On a lift for electrostatic spray guns, this part joins the guns' support to a moving yoke and also takes the ends of two hose-carrying drag chains. From the yoke's centre, with y sideways and z up, the yoke offers flat lips from y = 138 to 168 on both sides, 140 mm high, with M6 threads at y = ±148, z = ±45. Their position scatters with the folding. In front, two tube holders with M6 threads at y = ±148, z = ±22 bring 150 N down, 60 mm ahead. The drag chains' end plates are 95 mm wide, centred on y = ±320, with two M5 screws each, 56 mm apart at z = -89, and pull with some 30 N. The part must conduct to earth and offer a place for an M4 earth screw. 200 a year.

All the interfaces lie in one plane, so I use one flat plate with no bends: aluminium 5052-H32, 6 mm thick, laser cut. It stays bare, since paint would break the path to earth.

The upper part is 336 mm wide, as wide as the yoke. Below it a bar 38 mm high reaches out to y = ±370 for the drag chains. At the yoke's edge 30 N on a lever of 152 mm gives 4.6 N m, on 6 x 38² / 6 = 1,444 mm³, about 3 MPa.

The holders' screws come from behind, where the plate lies on the yoke's lips. Their heads must therefore be flush, and 6 mm is enough to sink an M6 head. The yoke's screws get slots of 9.6 x 6.6 mm, lying sideways, which take up the scatter of its folds. The earth screw has a 4.5 mm hole at y = 240, clear of the chain's end plate. The whole plate weighs 1.1 kg.

The part in CadQuery (millimetres):

```python
"""Lower carrier."""

import cadquery as cq

CLEAR = {3: 3.4, 4: 4.5, 5: 5.5, 6: 6.6, 8: 9, 10: 11, 12: 13}  # ISO 273 clearance holes
SINK_D = 13.5
YOKE_HALF = 168
CARRIER_T, CARRIER_H, CARRIER_R, HOLDER_Y, CARRIER_BOLT = 6, 110, 4, 148, 45
CHAIN_BAR = (-108, -70)  # below the carrier's middle
CARRIER_STUD_Y = 240
HOLDER_SCREW = 22
TROUGH_W = 100
TROUGH_Y = (320, 220)
END_SCREW = 28


def both(half):
    return -half, half


def setting_slots(part, d, depth, at):
    """Screw slots that take up the scatter of the bends and welds between two pieces."""
    return part.pushPoints(at).slot2D(CLEAR[d] + 3, CLEAR[d]).cutBlind(-depth)


CARRIER_BOLTS = [(y, z) for y in both(HOLDER_Y) for z in both(CARRIER_BOLT)]
HOLDER_SCREWS = [(y, z) for y in both(HOLDER_Y) for z in both(HOLDER_SCREW)]


def carrier_outline(chain_y):
    top, (low, high), end = CARRIER_H / 2, CHAIN_BAR, chain_y + TROUGH_W / 2
    side = [(end, low), (end, high), (YOKE_HALF, high), (YOKE_HALF, top)]
    return side + [(-y, z) for y, z in side[::-1]]


chain_y = TROUGH_Y[0]
stud_y = CARRIER_STUD_Y

low, high = CHAIN_BAR
part = (
    cq.Workplane("YZ")
    .polyline(carrier_outline(chain_y))
    .close()
    .extrude(-CARRIER_T)
    .edges("|X")
    .fillet(CARRIER_R)
)
part = setting_slots(part, 6, CARRIER_T, CARRIER_BOLTS)
result = (
    part.pushPoints([(y + d, (low + high) / 2) for y in both(chain_y) for d in both(END_SCREW)])
    .hole(CLEAR[5], CARRIER_T)
    .pushPoints([(stud_y, (low + high) / 2)])  # for the earth stud
    .hole(CLEAR[4], CARRIER_T)
    .pushPoints(HOLDER_SCREWS)
    .cskHole(CLEAR[6], SINK_D, 90, CARRIER_T)
)
```
